- Covers the belt drive between a motor and a ball screw, and comes off when the belt is changed.
- Datum: centre of the housing's open face, which measures 209 × 76 with walls 4 thick.
- M3 threads, 6.5 deep, at ±99.5 along and ±32 across.
- The pulleys' outer faces turn 3 below the open face.
- Someone may lean on it with 50 N.
- Dry indoor air; 200 a year.

A flat plate is enough, because the housing's walls support it all round and the pulleys stay below the rim. I cut it by laser from 5052 sheet to the housing's own outline, 209 × 76 mm with 1.5 mm corners. It needs no bending and no tool.

The thickness is 3 mm. Taken as a plain strip between the two screw rows, 199 mm apart, it would bend 50 × 199³ / (48 × 70,000 × 171) = 0.7 mm under a leaning hand. That stays clear of the pulleys 3 mm below, even without counting the walls' support.

Four 3.4 mm holes take M3 × 8 button-head screws. These reach 5 mm into the threads.

The part in build123d (millimetres):

```python
"""Transfer lid. The origin is on the ball screw's axis, 75.5 toward +x from the centre of the housing's open face; z = 0 lies on that face."""

from build123d import *

CLEARANCE = {3: 3.4, 4: 4.5, 5: 5.5, 6: 6.6}
TRANSFER_X = (-180, 29)
TRANSFER_H = 76
TRANSFER_LID_T = 3
TRANSFER_LID_SCREWS = [(x, y) for x in (TRANSFER_X[0] + 5, TRANSFER_X[1] - 5) for y in (-32, 32)]
TRANSFER_MID, TRANSFER_L = sum(TRANSFER_X) / 2, TRANSFER_X[1] - TRANSFER_X[0]

with BuildPart() as lid:
    with BuildSketch():
        with Locations((TRANSFER_MID, 0)):
            RectangleRounded(TRANSFER_L, TRANSFER_H, 1.5)
        with Locations(*TRANSFER_LID_SCREWS):
            Circle(CLEARANCE[3] / 2, mode=Mode.SUBTRACT)
    extrude(amount=TRANSFER_LID_T)

result = lid.part
```
